Two of these run fore and aft beside the tank of a spraying quadcopter and join its front arms to its rear arms. Measure from the beam's middle and centreline.

- Root blocks stand at 157 mm each way. Leads and hoses enter through their windows, 18 x 50 mm, 2 mm outboard.
- Plates lie above and below, 66 mm apart, over the last 59 mm or more of each end. On the centreline they have screw holes for M4 at 108 and 143 mm and 5 mm pin holes at 120 and 131.
- Arm cradles sit on the outboard face, 20 mm out, centred at ±133 mm, with M4 holes at ±16.5 along and ±23 in height.
- A tank catch turns underneath on an M4 screw at the middle, with M5 fittings 20 mm either side.
- The tank's wall is 26 mm inboard and bulges 4.
- The tank rests on a rubber pad, 30 x 170 mm and 6 thick, glued on top at the middle.

Loads: 217 N m of upward bending, and 500 N from the catch. Wet with pesticide. 2,000 a year.

The section is constant and the holes are many, so this is a sawn extrusion in 6063-T6, drilled and tapped in a jig, then anodised. It is 314 mm long, 40 mm wide and 66 mm high.

Walls of 1.5 mm are enough for bending but too thin for threads. I thicken the section to 6 mm only where screws bite: a rib 8 mm wide along the middle of top and bottom, and the upper and lower parts of the outboard wall. Between the middle ribs 54 mm of height stays open for the loom.

The M5 holes, 20 mm from the middle, are the weak section. There 211 N m over about 8,200 mm³ gives 26 MPa, well below yield.

The catch's holes are drilled in both ribs, so the beam fits either way up. An upper M5 hole also lets a driver reach the catch's ball plunger below, until the tank's pad is glued on and shuts the upper holes. The other fittings are driven from underneath.

CAD program (build123d, mm):

```python
"""Side beam."""

import math
from collections import namedtuple
from build123d import *

Bore = namedtuple("Bore", "at along d depth thread", defaults=(0,))  # thread: the tapped depth
SIDES = (1, -1)
PITCH = {2.5: 0.45, 3: 0.5, 4: 0.7, 5: 0.8, 6: 1, 10: 1.5, 20: 1}  # ISO metric coarse; M20 is fine
BEAM_W, BEAM_H, BEAM_R = 40, 66, 2.5
BEAM_WALL, RIB_T, RIB_W = 1.5, 6, 8
SIDE_END = 157
SIDE_SCREW_Y = (108, 143)
SIDE_PIN_Y = (120, 131)
FRAME_PIN = (5, 10)
CRADLE_Y = 133
CRADLE_SCREWS = (33, 46)
CATCH_SCREW = 4
CATCH_R = 20
CATCH_PLUNGER = (5, 12)


def sin(degrees):
    return math.sin(math.radians(degrees))


def tan(degrees):
    return math.tan(math.radians(degrees))


def grid(size):
    return [(sx * size[0] / 2, sy * size[1] / 2) for sx in SIDES for sy in SIDES]


def outline(points, plane=Plane.XY):
    """A face through corners (u, v) or (u, v, radius)."""
    edges, ends = [], []
    for before, here, after in zip([points[-1], *points], points, [*points[1:], points[0]]):
        corner = Vector(*here[:2])
        back, on = ((Vector(*p[:2]) - corner).normalized() for p in (before, after))
        radius, half = here[2] if len(here) > 2 else 0, back.get_angle(on) / 2
        ends.append((corner + back * (radius / tan(half)), corner + on * (radius / tan(half))))
        if radius:
            edges.append(Edge.make_three_point_arc(ends[-1][0], corner + (back + on).normalized() * (radius / sin(half) - radius), ends[-1][1]))
    edges += [Edge.make_line(a[1], b[0]) for a, b in zip(ends, [*ends[1:], ends[0]]) if (a[1] - b[0]).length > 1e-6]
    face = Face(Wire(edges))
    return plane * (face if face.normal_at().Z > 0 else -face)


def turned(points, axis=Axis.Z, arc=360):
    """A solid of revolution: (radius, height) about Z, or (length, radius) about X."""
    return Solid.revolve(outline(points, Plane.XY if axis == Axis.X else Plane.XZ), arc, axis)


def drill(bores):
    """Cuts holes in the part being built. A tapped one goes on at its core size, to the drill's point."""
    for bore in bores:
        core = bore.d - PITCH[bore.d] if bore.thread else bore.d
        mouth = [(bore.d / 2, 0), (bore.d / 2, bore.thread)] if bore.thread else []
        rest = [(core / 2, bore.thread), (core / 2, bore.depth), (0, bore.depth + 0.3 * core)] if bore.depth > bore.thread else [(0, bore.depth)]
        add(Plane(origin=bore.at, z_dir=bore.along) * turned([(0, 0), *mouth, *rest]), mode=Mode.SUBTRACT)


def beam_section():
    u, v = BEAM_W / 2 - BEAM_WALL, BEAM_H / 2 - BEAM_WALL
    rib, side_rib = BEAM_H / 2 - RIB_T, BEAM_W / 2 - RIB_T
    upper = [(u, 18), (side_rib, 18), (side_rib, v), (RIB_W / 2, v), (RIB_W / 2, rib), (-RIB_W / 2, rib), (-RIB_W / 2, v), (-u, v)]
    with BuildSketch() as section:
        RectangleRounded(BEAM_W, BEAM_H, BEAM_R)
        add(outline([(a, b, 1) for a, b in (*upper, *((a, -b) for a, b in reversed(upper)))]), mode=Mode.SUBTRACT)  # screw ribs
    return section.face()


def rib_bores(stations, d=4, thread=8):
    return [Bore((end * x, 0, side * BEAM_H / 2), (0, 0, -side), d, 8, thread) for x in stations for end in (SIDES if x else [1]) for side in SIDES]


SIDE_BEAM_BORES = [*rib_bores(SIDE_SCREW_Y), *rib_bores(SIDE_PIN_Y, FRAME_PIN[0], 0), *rib_bores([0], CATCH_SCREW), *rib_bores([CATCH_R], CATCH_PLUNGER[0]),
                   *(Bore((end * CRADLE_Y + x, BEAM_W / 2, z), (0, -1, 0), 4, 8, 8) for end in SIDES for x, z in grid(CRADLE_SCREWS))]
section = beam_section()
start = -SIDE_END
end = SIDE_END
bores = SIDE_BEAM_BORES

with BuildPart() as bar:
    extrude(Plane.YZ.offset(start) * section, end - start, dir=(1, 0, 0))
    drill(bores)

result = bar.part
```
